In the track gearbox of a window cleaning robot, this wheel takes the motion from a brass worm and passes up to 0.25 N m to a steel pinion on the same axis, at about 190 rpm in PTFE grease. The single-start, right-hand worm has module 0.6 and a pitch diameter of 7.2 mm, crosses at right angles 13.2 mm away and must be geared down 32:1. With the worm's plane as datum, the pinion (module 0.8, 11 teeth, profile shift 0.3) starts 2.5 mm below it and runs upward, turning on a 3 mm pin, and the case's wall lies 4.7 mm below; 60,000 wheels are needed a year.

Thirty-two teeth of module 0.6 give a 19.2 mm pitch circle, which with the worm's 7.2 makes the 13.2 mm centre distance. Acetal slides well on greased brass. At 0.25 N m the tooth force is 26 N, and over a 5 mm face that bends a tooth with about 24 MPa, which acetal bears.

The teeth are plain helical at the worm's 4.8°, not throated, so a little axial play does no harm. I mould the blank and hob the teeth afterwards.

The hub is a socket in the pinion's own tooth form, 0.06 mm tight on each tooth, so the pinion's teeth carry the torque and no key is needed. Between socket and tooth roots 3.4 mm of material remains. Below the pinion, a 14 mm boss with a 3.4 mm hole reaches to 0.4 mm from the wall and limits the float.

The part in build123d (millimetres):

```python
"""Worm wheel."""

from functools import cache
from math import acos, atan, cos, degrees, pi, radians, sin, tan
from build123d import *

DRAFT = 1
MODULE = 0.8
SHIFT = 0.3
PINION_TEETH = 11
WORM_MODULE = 0.6
WORM_TEETH = 32
WORM_PITCH_D = 7.2
BACKLASH = 0.1
WORM_WHEEL_BACKLASH = 0.07
WORM_ANGLE = degrees(atan(WORM_MODULE / WORM_PITCH_D))
MOTOR_Y = 54
GEAR_W = 5
CASE_IN = 49.3
PIN_D = 3
GEAR_BORE = PIN_D + 0.1


def post(x, y, d, z0, z1, draft=DRAFT):
    """A round post or core pin, d across at z0 and narrowing toward z1."""
    plane, high = Plane((x, y, z0), x_dir=(1, 0, 0), z_dir=(0, 0, z1 - z0)), abs(z1 - z0)
    return Solid.make_cone(d / 2, d / 2 - high * tan(radians(draft)), high, plane) if draft else Solid.make_cylinder(d / 2, high, plane)


def turned(*profile):
    """The profile (radius, height) revolved about Z."""
    with BuildPart() as p:
        with BuildSketch(Plane.XZ):
            Polygon(*profile, align=None)
        revolve(axis=Axis.Z)
    return p.part


def lead_in(d, z, way, size=0.4):
    """The chamfer at the mouth of a bore that goes from z along way."""
    return turned((0, z), (d / 2 + size, z), (d / 2 - 0.1, z + way * (size + 0.1)), (0, z + way * (size + 0.1)))


def polar(r, angle):
    return r * cos(radians(angle)), r * sin(radians(angle))


def gear(module, teeth, shift, backlash=BACKLASH):
    """Involute teeth, 20 degrees, with one tooth on +X."""
    pitch = module * teeth / 2
    base, root, tip = pitch * cos(radians(20)), pitch + module * (shift - 1.25), pitch + module * (shift + 1)
    involute = lambda r: degrees(tan(acos(min(base / r, 1))) - acos(min(base / r, 1)))
    half = lambda r: degrees((module * (pi / 2 + 2 * shift * tan(radians(20))) - backlash) / 2 / pitch) + involute(pitch) - involute(r)
    start = max(base, root + 0.15 * module)
    radii = [start, (start + tip) / 2 - 0.1 * module, tip]
    edges = []
    for k in range(teeth):
        mid, after = 360 * k / teeth, 360 * (k + 1) / teeth
        rise, fall = ([polar(r, mid + side * half(r)) for r in radii] for side in (-1, 1))
        foot = half(start) + degrees(0.1 * module / root)
        edges += [Edge.make_line(polar(root, mid - foot), rise[0]), Edge.make_three_point_arc(*rise), Edge.make_line(rise[2], fall[2]),
                  Edge.make_three_point_arc(*fall[::-1]), Edge.make_line(fall[0], polar(root, mid + foot)), Edge.make_line(polar(root, mid + foot), polar(root, after - foot))]
    return Face(Wire(edges))


WORM_WHEEL_END = CASE_IN + 0.4 - MOTOR_Y


def pinion_socket():
    with BuildPart() as p:
        extrude(gear(MODULE, PINION_TEETH, SHIFT, BACKLASH + 0.06).moved(Pos(0, 0, -GEAR_W / 2)), GEAR_W, dir=(0, 0, 1))
        add([lead_in(MODULE * (PINION_TEETH - 1.5), GEAR_W / 2, -1, 0.6), post(0, 0, GEAR_BORE + 0.3, WORM_WHEEL_END, 0, 0)])
    return p.part


@cache
def make_worm_wheel():
    """Helical wheel for the worm; Z = 0 is the worm's plane."""
    twist = degrees(GEAR_W * tan(radians(WORM_ANGLE)) / (WORM_MODULE * WORM_TEETH / 2))
    with BuildPart() as p:
        add(Solid.extrude_linear_with_rotation(gear(WORM_MODULE, WORM_TEETH, 0, WORM_WHEEL_BACKLASH).moved(Pos(0, 0, -GEAR_W / 2) * Rot(0, 0, -twist / 2)), (0, 0, -GEAR_W / 2), (0, 0, GEAR_W), twist))
        add(post(0, 0, 14, -GEAR_W / 2, WORM_WHEEL_END))
        add(pinion_socket(), mode=Mode.SUBTRACT)
    return p.part


result = make_worm_wheel()
```
